Needed: the lower half of a toy drone's folding arm, closing over motor and gears. 100,000 a year. Datum: rotor axis at the arm's underside; x outward, y aft, z up, mm.

- Upper half: seam z 4.4; beam 10.6 wide, pod 19 round plus 16 round at x 3.6. Pilots for 1.4 screws at (-10.2, ±6.7) and (-41, 0), the last in a 3.3 boss reaching 0.8 below the seam.
- Motor: 8 x 16, front x -9.7, axis z 6.3; a pad at x -16.7, 1.2 thick when squeezed, pushes it up. It needs air.
- Rotor bush: 4.5 x 2.0, bottom z 1.35, pressed in.
- Hinge: axis (-68.5, -5); body has a 4.12 hole, top z 3.3. Side load 4 N.
- Body's spring catch: nose 5.25 from the hinge axis, 0.8 wide at its tip, 45° flanks, at 167° with the arm open and 268° folded, anticlockwise from +x.
- Floor: 2.4 below the underside.

I mould it in ABS with 1.1 mm walls, so that seats, hinge and catch come from one shot. The shell follows the upper half down from the seam and thins to a plate at the neck, which rests on the body's bearing.

A 4.0 mm pin, 1.8 long, enters the hinge hole. Above it a cam of 5.9 mm radius stands 0.65 mm proud of the catch's nose. At both ends of the swing its ends press on the nose's flanks and hold the nose 0.4 mm back, which takes up the hinge's play.

The bush presses into a 6.7 mm tower with 0.03 mm of interference. Saddles and end ribs keep the motor in place, and six 2.3 mm holes under it admit air.

Two screws sit in ears beside the beam, webbed to it over their full width. The third sits in a well, whose seat takes the upper half's boss and so lines up the halves near the hinge. Four tabs centre the pod. Two nubs underneath end 0.7 mm above the floor.

CAD program (build123d, mm):

```python
"""Rear left arm cover."""

from functools import cache
from math import acos, cos, degrees, pi, radians, sin, tan
from build123d import *

SIDES = (1, -1)
WALL, DRAFT, FINE_DRAFT = 1.1, 1.0, 0.6
SMALL_CLEAR = 1.6
SMALL_WELL = 3.0
FRONT_Z = 27.9
FRONT_SWEEP = -27
FRONT_FOLD = 113
REAR_SWEEP = 13
REAR_FOLD = 101
ARM_L = 68.5
ARM_OFFSET = 5
ARM_W = 10.6
ARM_SEAM = 4.4
ROOT, ROOT_R, DOGLEG = (-ARM_L, ARM_OFFSET), 4.6, 27
NECK_LOW = 3.3
STEP_X = -51.6
STEP_SKEW = 31
RAMP_L = 4
ROOT_PIN_D = 4.0
ROOT_PIN_H = 1.8
CAM_R, NOSE_R, NOSE_TIP = 5.9, 5.25, 0.8
FINGER_PRELOAD, LEAF_PRELOAD = 0.3, 0.4  # how far the cam's ends hold the spring's nose back, front and rear, to take up play
POD_D = 19
LIP_X = 3.6
LIP_D = 16
VENT_D, VENT_PITCH, VENT_X, VENT_Y = 2.3, 4.8, -16.7, 2.2
POD_SCREWS, POD_SCREW_Z, BEAM_SCREW = [(-10.2, side * 6.7) for side in SIDES], 1.8, (-41, 0)
POD_SEAT_D = 4.0
BEAM_BOSS_D, REGISTER_H = 3.3, 0.8  # the arm's boss enters the cover, and sets the two hinge pins in line
LEG_TOP, LEG_FOOT = (5.5, 7.0, 11.2), (4.7, 4.7, 6.8)  # middle, thickness, width
NUB_AT, NUB_D, NUB_H = (-2.4, 6.0), 3.0, 1.7
MOTOR_D = 8
MOTOR_L = 16
MOTOR_X = -9.7
MOTOR_Z = 6.3
SADDLES = (VENT_X + VENT_PITCH / 2, VENT_X - VENT_PITCH / 2)
SHAFT_D = 1.5
BUSH_D = 4.5
BUSH_L = 2.0
BUSH_FIT = 0.03
BUSH_Z = (1.35, 10.15)
ACROSS = Plane.YZ  # sketches in y and z, extruded along x


def box(x0, x1, y0, y1):
    return [(x0, y0), (x1, y0), (x1, y1), (x0, y1)]


def polar(r, angle, about=(0, 0)):
    return about[0] + r * cos(radians(angle)), about[1] + r * sin(radians(angle))


def inset(points, by):
    """The outline with each side moved inward."""
    corners = [Vector(*p) for p in points]
    turn = 1 if sum(a.cross(b).Z for a, b in zip(corners, corners[1:] + corners[:1])) > 0 else -1
    normals = [Vector(0, 0, turn).cross(b - a).normalized() for a, b in zip(corners, corners[1:] + corners[:1])]
    moved = [p + (m + n) * (by / (1 + m.dot(n))) for p, m, n in zip(corners, normals[-1:] + normals, normals)]
    return [(p.X, p.Y) for p in moved]


def prism(outline, start, end, draft=DRAFT, plane=Plane.XY):
    """The outline at start, extruded to end and narrowing on the way."""
    base, way = plane.offset(start), plane.z_dir * (end - start)
    solid = Solid.extrude(base * (outline if isinstance(outline, Face) else Face(Wire.make_polygon(outline))), way)
    sides = [face for face in solid.faces() if abs(face.normal_at().dot(plane.z_dir)) < 0.5]
    return solid.draft(sides, Plane(base.origin, z_dir=way), draft) if draft else solid


def cone(at, d, start, end, draft=DRAFT, plane=Plane.XY):
    """A round of diameter d at start that narrows toward end."""
    base = Plane(plane.from_local_coords((*at, start)), x_dir=plane.x_dir, z_dir=plane.z_dir * (end - start))
    length = abs(end - start)
    return Solid.make_cone(d / 2, d / 2 - length * tan(radians(draft)), length, base) if draft else Solid.make_cylinder(d / 2, length, base)


def pad(*sizes, **how):
    add(prism(*sizes, **how))


def pocket(*sizes, **how):
    add(prism(*sizes, **how), mode=Mode.SUBTRACT)


def boss(*sizes, **how):
    add(cone(*sizes, **how))


def bore(*sizes, **how):
    add(cone(*sizes, **how), mode=Mode.SUBTRACT)


def seat(at, d, start, end, lead=0.3, draft=0, plane=Plane.XY):
    """A bore with a lead-in at its mouth."""
    bore(at, d, start, end, draft, plane)
    bore(at, d + 2 * lead, start, start + (lead + 0.1) * (1 if end > start else -1), 45, plane)


def spigot(at, d, start, end, lead=0.3, plane=Plane.XY):
    """A straight pin with a lead-in at its tip."""
    shoulder = end - lead * (1 if end > start else -1)
    boss(at, d, start, shoulder, 0, plane)
    boss(at, d, shoulder, end, 45, plane)


STEP_PLANE = Plane((STEP_X, 0, 0), x_dir=(*polar(1, -STEP_SKEW), 0), z_dir=(*polar(1, -STEP_SKEW - 90), 0))


def neck_point(along, across):
    """A point of the dog-leg, measured from the hinge axis."""
    return polar(across, 90 - DOGLEG, polar(along, -DOGLEG, ROOT))


def arm_plan(wall):
    half, radius = ARM_W / 2 - wall, ROOT_R - wall
    kinks = [neck_point((ARM_OFFSET + side * (radius * cos(radians(DOGLEG)) - half)) / sin(radians(DOGLEG)), side * radius) for side in SIDES]
    with BuildSketch() as plan:
        with BuildLine():
            Polyline(neck_point(0, -radius), kinks[1], (0, -half), (0, half), kinks[0], neck_point(0, radius))
            ThreePointArc(neck_point(0, radius), neck_point(-radius, 0), neck_point(0, -radius))
        make_face()
    return plan.face()


def pod_plan(wall):
    """The pod with the guard socket's lip at its outer end."""
    near, far = POD_D / 2 - wall, LIP_D / 2 - wall
    angle = acos((near - far) / LIP_X) * 180 / pi
    with BuildSketch() as plan:
        with BuildLine():
            ThreePointArc(polar(near, angle), (-near, 0), polar(near, -angle))
            Line(polar(near, -angle), polar(far, -angle, (LIP_X, 0)))
            ThreePointArc(polar(far, -angle, (LIP_X, 0)), (LIP_X + far, 0), polar(far, angle, (LIP_X, 0)))
            Line(polar(far, angle, (LIP_X, 0)), polar(near, angle))
        make_face()
    return plan.face()


def vents(start, end):
    with Locations((VENT_X, 0)):
        with GridLocations(VENT_PITCH, 2 * VENT_Y, 3, 2):
            bore((0, 0), VENT_D, start, end, 0)


def boss_web(at, d, flare):
    """The web that ties a pod screw's boss into the beam's wall and the pod, over the boss's whole width."""
    (x, y), half, wall = at, d / 2 - 0.1, ARM_W / 2 - 0.5
    return [(x + along, across if y > 0 else -across) for along, across in ((-half - flare, wall), (-half, abs(y)), (half, abs(y)), (half + flare, wall))]


@cache
def cover_skin(wall):
    with BuildPart() as skin:
        pad(arm_plan(wall), ARM_SEAM, wall)
        ramp = [(RAMP_L * (1 + 1 / NECK_LOW), -1), (0, NECK_LOW), (-30, NECK_LOW), (-30, -1)]
        pocket(inset(ramp, -wall * 1.01), -30, 30, 0, STEP_PLANE)
        pad(pod_plan(wall), ARM_SEAM, wall + 0.9)
        pad(pod_plan(wall + (ARM_SEAM - wall - 0.9) * tan(radians(DRAFT))), wall + 0.9, wall, 35)
    return skin.part


def leg_body(wall):
    """The front leg: a tapered D-section, or the room inside it."""
    with BuildPart() as leg:
        for (x, thick, wide), z in ((LEG_TOP, 0.5 + wall), (LEG_FOOT, wall - FRONT_Z)):
            with BuildSketch(Plane.XY.offset(z)) as section:
                with Locations((x, 0)):
                    Rectangle(thick - 2 * wall, wide - 2 * wall)
                fillet(section.vertices().group_by(Axis.X)[-1], 0.42 * wide - wall)
                fillet(section.vertices().group_by(Axis.X)[0], 1.5 - wall)
        loft(ruled=True)
        if not wall:
            fillet(leg.edges().group_by(Axis.Z)[0], 0.7)
    return leg.part


def cam_plan(front):
    """The detent's cam on the back of the root. Its ends lie on the flanks of the spring's nose, one with the arm open and one with it folded."""
    opened = 180 + (-FRONT_SWEEP if front else REAR_SWEEP)
    folded, foot = opened - (FRONT_FOLD if front else REAR_FOLD), ROOT_R - 0.5
    off = NOSE_TIP / 2 - NOSE_R - (FINGER_PRELOAD if front else LEAF_PRELOAD)
    flank = lambda r: degrees(acos(-off / r / 2 ** 0.5)) - 45  # how far round from the nose's middle its flank crosses the radius r
    ends = [polar(r, angle + way * flank(r), ROOT) for angle, way, radii in ((opened, -1, (CAM_R, foot)), (folded, 1, (foot, CAM_R))) for r in radii]
    with BuildSketch() as plan:
        with BuildLine():
            Polyline(*ends)
            ThreePointArc(ends[-1], polar(CAM_R, (opened + folded) / 2, ROOT), ends[0])
        make_face()
    return plan.face()


@cache
def arm_cover(front):
    motor_end = MOTOR_X - MOTOR_L
    with BuildPart() as cover:
        add(cover_skin(0))
        for at in POD_SCREWS:
            boss(at, POD_SEAT_D, ARM_SEAM, POD_SCREW_Z)
            pad(boss_web(at, POD_SEAT_D, 0.55), ARM_SEAM, POD_SCREW_Z)
        add(cover_skin(WALL), mode=Mode.SUBTRACT)
        pad(cam_plan(front), ARM_SEAM, NECK_LOW, 0)
        with Locations(*[(NUB_AT[0], side * NUB_AT[1]) for side in SIDES]):
            spigot((0, 0), NUB_D, 0, -NUB_H, 0.6)
        if front:
            add(leg_body(0))
            add(leg_body(WALL), mode=Mode.SUBTRACT)
        # Motor saddles and end stops
        for x in SADDLES:
            pad(box(x - 0.6, x + 0.6, -4.5, 4.5), WALL - 0.1, ARM_SEAM - 0.6, 0)
        bore((0, MOTOR_Z), MOTOR_D + 0.1, motor_end, MOTOR_X, 0, ACROSS)
        for x in (MOTOR_X + 0.65, motor_end - 0.65):
            pad(box(x - WALL / 2, x + WALL / 2, -1.8, 1.8), WALL - 0.1, MOTOR_Z - 2.6, 0)
        vents(-1, WALL + 0.1)
        # Tower of the lower bush, and tabs that centre the pod's halves
        boss((0, 0), BUSH_D + 2.2, 0.1, BUSH_Z[0] + BUSH_L - 0.1, 0)
        seat((0, 0), BUSH_D - BUSH_FIT, BUSH_Z[0] + BUSH_L - 0.1, BUSH_Z[0], 0.2)
        bore((0, 0), SHAFT_D + 0.6, BUSH_Z[0], -1, 0)
        for angle in (80, 128, -80, -128):
            with Locations(Rot(0, 0, angle)):
                pad(box(7.1, 8.8, -0.8, 0.8), WALL - 0.1, ARM_SEAM, FINE_DRAFT)
                pad(box(7.2, 8.28, -0.75, 0.75), ARM_SEAM, ARM_SEAM + 1.2, 2)
        # Screw seats and the lower hinge pin
        boss(BEAM_SCREW, BEAM_BOSS_D + 2.3, WALL - 0.1, ARM_SEAM)
        seat(BEAM_SCREW, BEAM_BOSS_D + 0.08, ARM_SEAM, ARM_SEAM - REGISTER_H, 0.1)
        bore(BEAM_SCREW, SMALL_WELL, -0.1, POD_SCREW_Z)
        for at in (*POD_SCREWS, BEAM_SCREW):
            bore(at, SMALL_CLEAR, POD_SCREW_Z - 0.1, ARM_SEAM + 0.1, 0)
        spigot(ROOT, ROOT_PIN_D, NECK_LOW, NECK_LOW - ROOT_PIN_H)
    return cover.part


piece = arm_cover(False)
about = Plane.XZ

with BuildPart() as other:
    add(piece)
    mirror(about=about, mode=Mode.REPLACE)

result = other.part
```
